- Joins a robot hand and a camera to an arm's tool flange.
- Datum: centre of the flange face; z toward the fingers.
- Flange to ISO 9409-1-50-4-M6: four M6 on a 50 mm circle at 45°, pilot bore 31.5 H7, 6 mm pin at (25, 0) standing 5 mm out, cable bore 20 mm.
- Palm: open box, 70 x 74 mm outside, 3 mm wall, corners cut by 13 mm and the edges this leaves rounded by 7 mm, inside and out. One M3 countersunk screw passes the middle of each side, 4.5 mm from the rim.
- Keep the rim within 10 mm of the flange face, to spare the wrist.
- Camera, 240 g: its lug has two M4 threads at (±12, -53), and its top is level with the flange face. The camera's body rises past the plate from y = -63 outward.
- The hand's cable passes through the middle.
- Load: 5 kg in all, with the held piece 175 mm out.
- 60 a year.

This part needs a pilot on one face, a fitted plug on the other and threads in its sides. I mill it from solid 6061-T6 and paint it, but mask the flange face, pilot, plug, holes and threads: the pilot has only 0.05 mm a side in its bore, and a coat of paint fills that.

The plate is 8 mm thick, inside the 10 mm limit. A 31.4 mm pilot, 4 mm high, enters the flange, and a 6 mm hole, 7 deep, takes the pin. A 20 mm bore carries on the flange's cable way.

A plug 9 mm high follows the palm's inside with a gap of 0.1 mm all round, so it locates the hand and gives the side screws something to bite: four M3 threads at half its height. Counterbores of 11 mm sink the M6 heads through the plug onto the plate.

For the camera the plate runs on as an arm, 40 mm wide, to y = -62, 1 mm short of the camera's body. It lies on the lug and is screwed from above through two 4.5 mm holes. Plate and arm are one piece, so the camera keeps its place relative to the hand.

CAD program (CadQuery, mm):

```python
"""Hand adapter."""

from math import sqrt
import cadquery as cq

SPIGOT_FIT = 0.1
FLANGE_CIRCLE = 50
FLANGE_PILOT = 31.5
FLANGE_PIN = 6
ADAPTER_T, ADAPTER_PLUG, ADAPTER_ARM, CAMERA_SCREWS = 8, 9, 62, [(x, -53) for x in (-12, 12)]
PALM = (70, 74)
PALM_CHAMFER = 13
PALM_WALL = 3
PITCH = {2: 0.4, 3: 0.5, 4: 0.7, 5: 0.8, 6: 1, 8: 1.25, 10: 1.5}
CLEAR = {2: 2.4, 3: 3.4, 4: 4.5, 5: 5.5, 6: 6.6, 8: 9, 10: 11}


def tapped(m, depth):
    """Blind threads, with the tap drill's run-out and point."""
    core, floor = m - PITCH[m], -depth - 2 * PITCH[m]
    points = [(0, 0), (m, 0), (m, -depth), (core, -depth), (core, floor), (0, floor - 0.3 * core)]
    return cq.Workplane("XZ").polyline([(d / 2, z) for d, z in points]).close().revolve(360, (0, 0), (0, 1))


PALM_SCREW_Z = ADAPTER_T + ADAPTER_PLUG / 2


def palm(inset, z, height):
    x, y, cut = PALM[0] / 2 - inset, PALM[1] / 2 - inset, PALM_CHAMFER - inset * (2 - sqrt(2))
    half = [(x, cut - y), (x, y - cut), (x - cut, y), (cut - x, y)]
    points = [(s * u, s * v) for s in (1, -1) for u, v in half]
    return cq.Workplane("XY", origin=(0, 0, z)).polyline(points).close().extrude(height).edges("|Z").fillet(7)


slant = sum(PALM) / 2 - PALM_CHAMFER  # the arm for the camera runs on from the palm's chamfers
side = [(28, 0), (28, 28 - slant), (20, 20 - slant), (20, -ADAPTER_ARM)]
arm = (
    cq.Workplane("XY")
    .polyline(side + [(-x, y) for x, y in side[::-1]])
    .close()
    .extrude(ADAPTER_T)
    .edges("|Z").edges("<<Y[-2]").fillet(7)
    .edges("|Z").edges("<Y").fillet(3)
)

plate = (
    palm(0, 0, ADAPTER_T)
    .union(arm)
    .union(palm(PALM_WALL + 0.1, ADAPTER_T, ADAPTER_PLUG))
    .union(cq.Workplane("XY").circle((FLANGE_PILOT - SPIGOT_FIT) / 2).extrude(-4))
)

top = ADAPTER_T + ADAPTER_PLUG
plate = plate.cut(cq.Workplane("XY", origin=(0, 0, -4)).circle(20 / 2).extrude(top + 4))
plate = (
    plate.faces(">Z").workplane(origin=(0, 0, 0))
    .polarArray(FLANGE_CIRCLE / 2, 45, 360, 4)
    .cboreHole(CLEAR[6], 11, ADAPTER_PLUG)
)
plate = plate.cut(cq.Workplane("XY").center(FLANGE_CIRCLE / 2, 0).circle(FLANGE_PIN / 2).extrude(7))
plate = plate.cut(cq.Workplane("XY").pushPoints(CAMERA_SCREWS).circle(CLEAR[4] / 2).extrude(ADAPTER_T))

screw = tapped(3, 6.5).rotate((0, 0, 0), (0, 1, 0), 90)
for angle in (0, 90, 180, 270):
    reach = PALM[angle % 180 // 90] / 2 - (PALM_WALL + 0.1)
    plate = plate.cut(screw.translate((reach, 0, PALM_SCREW_Z)).rotate((0, 0, 0), (0, 0, 1), angle))

result = plate
```
